The middle leg on each side of a six-legged toy hangs from a fixed strip: 0.1 mm fabric with a stiff facing on each face. This note is for the facing.

Heights are from the leg's hinge line, and fore-and-aft distances from the leg's centre. The fabric hinge along the line is 14 mm long and needs 0.4 mm bare above it. The strip is held on the gearbox by one push rivet with a 3 mm hole and a 5.8 mm head, 15.7 mm up and 1.5 mm aft. Two upright ribs stand either side of the rivet, 7.2 mm apart, from 8 to 18.7 mm up, and are there to stop the strip from turning.

If the toe catches, the leg pulls fore and aft at the hinge with about 4 N. It works at 20 cycles a second. Yearly quantity is 200,000.

One rivet can't stop a strip from turning, so the neck fits between the ribs: 7 mm wide, 0.1 mm of play at each side. That width also carries the 5.8 mm rivet head and leaves 2 mm of sheet beside the hole.

At the bottom the facing widens to the hinge's full 14 mm, keeps that width up to 2.5 mm, and tapers to the neck by 7 mm, below the ribs. Its lower edge lies 0.4 mm above the hinge line.

The worst section is where the ribs begin. There 4 N × 8 mm = 32 N·mm acts on two skins 7 mm wide, with 0.5 × 7²/6 = 4.1 mm³, so about 8 MPa. Skins of 0.25 mm PET are ample.

A steel-rule die cuts outline and hole together, which fixes the hinge's height from the rivet. The top corners are rounded to 0.6 mm to enter the ribs easily.

CAD program (CadQuery, mm):

```python
"""Hanger skin."""

import cadquery as cq

SKIN = 0.25
HALF_GAP = 0.4  # bare fabric on each side of a hinge line
RIVET_HOLE = 3
HIP_Z = 15.5
HANGER_RIVET, HANGER_NECK = (-1.5, 31.2), 7  # y forward from the leg's centre, z up from the floor, as HIP_Z is
HIP_HALF = 7


def hanger_skin(thick):
    """Its neck stands between two ribs on the gearbox cover's tail."""
    y, z = HANGER_RIVET[0], HANGER_RIVET[1] - HIP_Z
    back, front = y - HANGER_NECK / 2, y + HANGER_NECK / 2
    return (
        cq.Workplane("XY")
        .workplane(offset=-thick / 2)
        .polyline([(-HIP_HALF, HALF_GAP), (HIP_HALF, HALF_GAP), (HIP_HALF, 2.5), (front, 7), (front, z + 3), (back, z + 3), (back, 7), (-HIP_HALF, 2.5)])
        .close()
        .extrude(thick)
        .edges("|Z and >Y")
        .fillet(0.6)
        .faces(">Z")
        .workplane(origin=(y, z, 0))
        .hole(RIVET_HOLE)
    )


result = hanger_skin(SKIN)
```
